Between a drone's nose and its camera there is a soft mount. This part rests on four rubber balls, and the camera's two supports hang from it. Millimetres; z 0 is the underside, x 0 the centre line, y the aircraft's own scale with the tail at +y.

1. Balls at (±8, -57.5) and (±8, -47.8). Each has a neck Ø3.0 and 1.2 long, with a Ø4.6 lip that is pulled through.
2. Supports come up from below to z 0: x 12.5 to 19.5 on both sides, y -52.0 to -45.2. Each takes one 1.7 x 5 tapping screw at (±16, -47.3) and must not turn about it.
3. The head turns between these supports, so they must not spread apart.
4. The cover leaves 4 above z 0. Pegs Ø2 come down to z 2.2 at (±3, -58.5) and (±3, -48.5).
5. It carries 10 g with the camera.
6. 100,000 a year.

The load is tiny; what counts is that the two supports stay parallel. A flat 1.2 mm ABS plate would let them spread, so two ribs, 1.1 wide and 2.2 high, run across its full width. They make it more than six times as stiff in that direction and end at z 3.4, under the cover.

The outline is a T. The part at the supports is 39 wide; ahead of them it narrows to 22.6, just enough for the front pair of balls.

Holes of 3.0 take the balls' necks, and the 1.2 thickness matches their length, so they hold without glue. Lips 1 mm deep stand in front of and behind each support with 0.1 to spare. They stop it turning, so one screw a side is enough.

Ribs lie on one face, lips on the other, and all holes run straight through. It is therefore a plain two-part moulding without slides. With upright sides the ribs and lips would scrape along the steel each time a part is pushed out, 100,000 times a year. So they narrow by 0.5° a side away from the plate, which thins the ribs by only 0.04 at their tops and leaves the lips' 0.1 at z 0 as it is.

CAD program (CadQuery, mm):

```python
"""Camera plate."""

import cadquery as cq

WALL = 1.2
CLEAR = 2.0
TILT_AT = (0, -56.2, 16.8)
DRUM_X = 12.5
YOKE_X = 19.5
YOKE_SCREW = (16, 8.9)
YOKE_ARM = [(1.5, -3.6), (11, -1.2, 2), (11, 22), (4.2, 22), (4.2, 9.2, 2), (-3.2, 3.0)]  # y, z
DAMPERS = [(8, -57.5), (8, -47.8)]
DAMPER_NECK = 3
PLATE_RIB = (1.1, 2.2)
DRAFT = 0.5  # degrees a side, on the ribs and lips


def both(half):
    """A whole outline from its half at +x."""
    return list(half) + [(-c[0], *c[1:]) for c in half[::-1] if c[0]]


def sides(points):
    return [(s * p[0], *p[1:]) for p in points for s in (1, -1)]


y, front, rear = (TILT_AT[1] + v for v in (YOKE_SCREW[1], YOKE_ARM[3][0] - 0.1 - WALL, YOKE_ARM[2][0] + 0.1 + WALL))
plate = (
    cq.Workplane("XY")
    .polyline(both([(11.3, DAMPERS[0][1] - 3.2), (11.3, front), (YOKE_X, front), (YOKE_X, rear)]))
    .close()
    .pushPoints(sides(DAMPERS))
    .circle(DAMPER_NECK / 2)
    .pushPoints(sides([(YOKE_SCREW[0], y)]))
    .circle(CLEAR / 2)
    .extrude(WALL)
)
plate = plate.edges("|Z").edges("<Y").fillet(3)
plate = (
    plate.edges("|Z")
    .edges(cq.selectors.BoxSelector((-12, front - 0.5, -1), (12, front + 0.5, WALL + 1)))
    .fillet(0.6)
)

# ribs that keep the two supports from spreading
ribs = (
    cq.Workplane("XY", origin=(0, 0, WALL))
    .pushPoints([(0, front + 0.1 + PLATE_RIB[0] / 2), (0, rear - 0.1 - PLATE_RIB[0] / 2)])
    .rect(2 * (YOKE_X - 0.1), PLATE_RIB[0])
    .extrude(PLATE_RIB[1], taper=DRAFT)
)

# lips that keep the supports from turning
lips = (
    cq.Workplane("XY")
    .pushPoints(sides([((DRUM_X + YOKE_X) / 2, v) for v in (front + WALL / 2, rear - WALL / 2)]))
    .rect(YOKE_X - DRUM_X, WALL)
    .extrude(-1, taper=DRAFT)
)

result = plate.union(ribs).union(lips)
```
